A clear, flat hood lid shows the plate and two screws beneath it, and this part hides them and gives the hood its colour. Seen from above, with x from the lid's middle and y forward from its straight rear edge, the plate is 72 mm wide and reaches from y 16.5 to a half-round front at y 98.5, and the sunk screw heads lie at x 20 each side, y 31.5. Two tube notches open in the rear edge, their rounded mouths starting 41 mm from the middle, and must stay free. It carries no load but is wiped daily with disinfectant; 150 are needed a year.

With no load to carry, the part only has to cover and stay on. It is cut from 1 mm ABS sheet that is coloured right through, so wiping can't wear off a coat of paint, and it holds by a self-adhesive back. No screw then breaks the surface.

Its outline repeats the plate below with a margin. The half-round front has a radius of 39 mm against the plate's 36 and stands 4 mm farther forward. The straight sides run to the lid's rear edge and cover both screw heads on the way.

The width of 78 mm is settled at the rear: each side ends 2 mm short of a notch's mouth, so a tube never rubs on the cap's edge.

The model, in build123d:

```python
"""Green cap, drawn where it sits in the machine: the lid's middle is at x 103, its rear edge at y 166.5 with y running backward, and its top at z 285."""

from build123d import *

SPINDLE = (103, 102)
LID_Z = (273, 285)
LID_BACK = 166.5
GREEN_CAP = (39, 64)
ADD = Mode.ADD


def arch(radius, back, centre=SPINDLE):
    """A half round toward the operator, with straight sides up to y = back."""
    x, y = centre
    return Face(Wire([Edge.make_three_point_arc((x - radius, y), (x, y - radius), (x + radius, y)), Edge.make_line((x + radius, y), (x + radius, back)),
                      Edge.make_line((x + radius, back), (x - radius, back)), Edge.make_line((x - radius, back), (x - radius, y))]))


def prism(sketches, start, end, along="z", mode=ADD):
    """Extrudes along an axis or off a plane. A sketch's u, v are x, y along z; x, z along y; y, z along x."""
    low, high = sorted((start, end))
    if isinstance(along, Plane):
        plane = along.offset(low)
    else:
        plane = {"x": Plane.YZ.offset(low), "y": Plane.XZ.offset(-high), "z": Plane.XY.offset(low)}[along]
    faces = [plane * sketch for sketch in (sketches if isinstance(sketches, list) else [sketches])]
    extrude(faces, high - low, dir=plane.z_dir, mode=mode)


radius, front = GREEN_CAP
with BuildPart() as part:
    prism(arch(radius, LID_BACK, (SPINDLE[0], front + radius)), LID_Z[1], LID_Z[1] + 1)

result = part.part
```
